A camera head is covered by a hood that is open at the rear. This wall closes it, and comes off to reach the cables. Datum: the head's tilt axis; x to the rear, z up, in mm.

- Hood: inner faces 171 apart, roof's underside at z 18, rear edge at x 101, lower edge at z −124.
- Four M4 screws with washers come through the hood's sides at x 90, z −13 and −56. There is no access to their inner ends.
- The head's floor ends at x 95, its underside at z −122. Side bars on it end at x 81.
- A hand grip with an M5 thread sits on the outside at z −46, in the middle. Someone tilts the head by it, with up to 50 N.
- Light must not reflect onto the lenses inside.
- Damp greenhouse air; five a year.

The screws enter from the sides and can't be reached from within, so the wall gets two flanges, bent forward, with clinched M4 nuts. The flanges lie against the hood's inner faces and start at x 82, just behind the side bars.

A third bend makes a lip, 158 mm wide, that reaches under the floor. It closes the lower edge and, pushed up against the floor, sets the wall's height. Nothing bears the wall from below, so it is held up by the grip until the first screws are in. The wall's top ends 1 mm below the hood's roof.

I take 2 mm 5052, which bends without cracking at a radius of its own thickness. A pull of 50 N at the middle of 167 mm gives 2,100 N mm; on a strip only 60 mm wide that is 52 MPa, against about 190 for this alloy. One 5.5 mm hole takes the grip's screw.

Matt black powder coating keeps stray light down and protects the sheet.

The part in CadQuery (millimetres):

```python
"""Rear wall. Two flanges for the hood's screws, and a lip under the floor."""

import cadquery as cq

CLEAR = {2.5: 2.9, 3: 3.4, 4: 4.5, 5: 5.5, 6: 6.6, 8: 9}
CLINCH = {3: (6.3, 1.5, 4.2), 4: (7.9, 2, 5.4), 6: (11, 4, 8.7)}  # clinch nuts: across, high, hole in the sheet
SHEET = 2  # aluminium sheet; bent at an inside radius of one thickness
HEAD_W = 175
HEAD_LOW = -124
HEAD_REAR = 101
HEAD_IN = HEAD_W / 2 - SHEET
REAR_SCREW_X = 90
REAR_SCREW_Z = (-56, -13)
REAR_FLANGE_X, REAR_FLANGE_Z, REAR_LIP_X, REAR_LIP_W, REAR_TOP = 82, (-114, 13), 88, 158, 17
GRIP_Z = -46


def block(x, width, z):
    """A block between two x and two z, centred across the head."""
    return cq.Workplane("XY", origin=(x[0], 0, z[0])).box(
        x[1] - x[0], width, z[1] - z[0], centered=(False, True, False)
    )


# the wall with its two side flanges
flanges = (
    block((REAR_FLANGE_X, HEAD_REAR), 2 * HEAD_IN, REAR_FLANGE_Z)
    .edges("|Z and >X").fillet(2 * SHEET)
    .cut(
        block((REAR_FLANGE_X, HEAD_REAR - SHEET), 2 * (HEAD_IN - SHEET), REAR_FLANGE_Z)
        .edges("|Z and >X").fillet(SHEET)
    )
)

# the wall with its lip
lip = (
    block((REAR_LIP_X, HEAD_REAR), REAR_LIP_W, (HEAD_LOW, REAR_TOP))
    .edges("|Y and >X and <Z").fillet(2 * SHEET)
    .cut(
        block((REAR_LIP_X, HEAD_REAR - SHEET), REAR_LIP_W, (HEAD_LOW + SHEET, REAR_TOP))
        .edges("|Y and >X and <Z").fillet(SHEET)
    )
)

screw_holes = (
    cq.Workplane("XZ")
    .pushPoints([(REAR_SCREW_X, z) for z in REAR_SCREW_Z])
    .circle(CLINCH[4][2] / 2)
    .extrude(HEAD_W / 2, both=True)
)
grip_hole = (
    cq.Workplane("YZ", origin=(HEAD_REAR, 0, GRIP_Z))
    .circle(CLEAR[5] / 2)
    .extrude(-2 * SHEET)
)

result = flanges.union(lip).cut(screw_holes).cut(grip_hole)
```
